The blind end of a 20 mm air cylinder needs a plug that can be taken out for repair. Depths run inward from the cylinder's rear face.

The mouth is 22 mm wide. From 3.7 mm a cone, 20 degrees a side, narrows from 21.8 mm to a 21 mm sealing step that ends at 8.5 mm. A 1 mm retaining ring, 19.2 mm inside, has its inner face at 3.1 mm. The seal is an 18.5 × 1.5 O-ring.

The piston comes to rest on the plug at 7.7 mm, through a urethane washer 18 mm outside and 13.2 mm inside. In its middle, a nut 8 mm across flats and a 5 mm stud reach 2.5 mm further out, and 0.8 mm more as the washer gives. Past that, the piston's 12 mm rim lands on the plug. Pressure reaches 10 bar. Nothing may pass the rear face. Yearly need: 2,000.

The plug must hold 346 mm² × 1 MPa = 346 N and still come out by hand, so it is a plain turned disc of 6061-T6, anodised black, that slides in behind the ring.

Its flange is 4.6 mm thick and 20.92 mm across. A groove of 18.6 mm squeezes the O-ring by 20%, and the conical rim stops on the cylinder's cone.

The nut is 9.2 mm across its corners, so a pocket of 9.8 mm clears it and still leaves a flat face for the washer and the piston's rim. The pocket is 4.2 mm deep: the stud stays 0.9 mm off its floor even with the washer crushed. A 12 mm boss thickens the middle, so the floor is 2.6 mm. The thinnest way through, from the pocket's corner to the boss's root, is 1.17 mm. A plate that thin all over, 21 mm across and held only at its rim, would see about 1.24 × 1 × 10.5² / 1.17² = 100 MPa at 10 bar; 6061-T6 yields at 240 MPa. The boss stays 0.9 mm inside the rear face.

CAD program (FreeCAD, mm):

```python
"""Rear cap. Outer face on z = 0."""

import math
import FreeCAD as App
import Part
from FreeCAD import Vector

EDGE, BREAK = 0.3, 0.2  # lead-in, edge break
STEP_D = 21
CONE_D, LEAD_ANGLE = 21.8, 20  # the cylinder's cone leads the O-ring into the step, and the cap stops on it
LEAD_TAPER = 2 * math.tan(math.radians(LEAD_ANGLE))
FLANGE_D, FLANGE_RIM, FLANGE_T = STEP_D - 0.08, 0.4, 4.6  # a conical rim lies between the ring and the body's cone, with 0.2 of end play
FLANGE_CONE = FLANGE_RIM + (CONE_D - FLANGE_D) / LEAD_TAPER
GLAND_D = 18.6
GLAND_W = 2
GLAND_LAND = 0.8
CAP_BOSS_D, CAP_BOSS_H, CAP_BOSS_CHAMFER = 12, 2.2, 0.5
CAP_POCKET_D, CAP_POCKET = 9.8, 4.2  # room for the piston nut; the stud stays 0.9 off its floor when the piston lands round it


def revolved(outline):
    """A solid round the z axis, from (diameter, z) corners."""
    points = [Vector(d / 2, 0, z) for d, z in outline]
    face = Part.Face(Part.makePolygon(points + points[:1]))
    return face.revolve(Vector(0, 0, 0), Vector(0, 0, 1), 360)


def pocket(d, depth, edge=EDGE):
    """A flat-bottomed hole down from z = 0, with its lead-in."""
    return revolved([(0, 0), (d + 2 * edge, 0), (d, -edge), (d, -depth), (0, -depth)])


def flange_outline(z):
    """Rim of the cap from the retaining ring at z inward: cone, O-ring groove and pilot land."""
    land = z + FLANGE_T - GLAND_LAND
    return [(CONE_D, z), (CONE_D, z + FLANGE_RIM), (FLANGE_D, z + FLANGE_CONE), (FLANGE_D, land - GLAND_W), (GLAND_D, land - GLAND_W), (GLAND_D, land),
            (FLANGE_D, land), (FLANGE_D, z + FLANGE_T - EDGE), (FLANGE_D - 2 * EDGE, z + FLANGE_T)]


inner = CAP_BOSS_H + FLANGE_T
cap = revolved([(0, 0), (CAP_BOSS_D - 2 * CAP_BOSS_CHAMFER, 0), (CAP_BOSS_D, CAP_BOSS_CHAMFER), (CAP_BOSS_D, CAP_BOSS_H),
                *flange_outline(CAP_BOSS_H), (0, inner)])
cap = cap.cut(pocket(CAP_POCKET_D, CAP_POCKET, BREAK).translated(Vector(0, 0, inner)))

result = cap
Part.show(result)
```
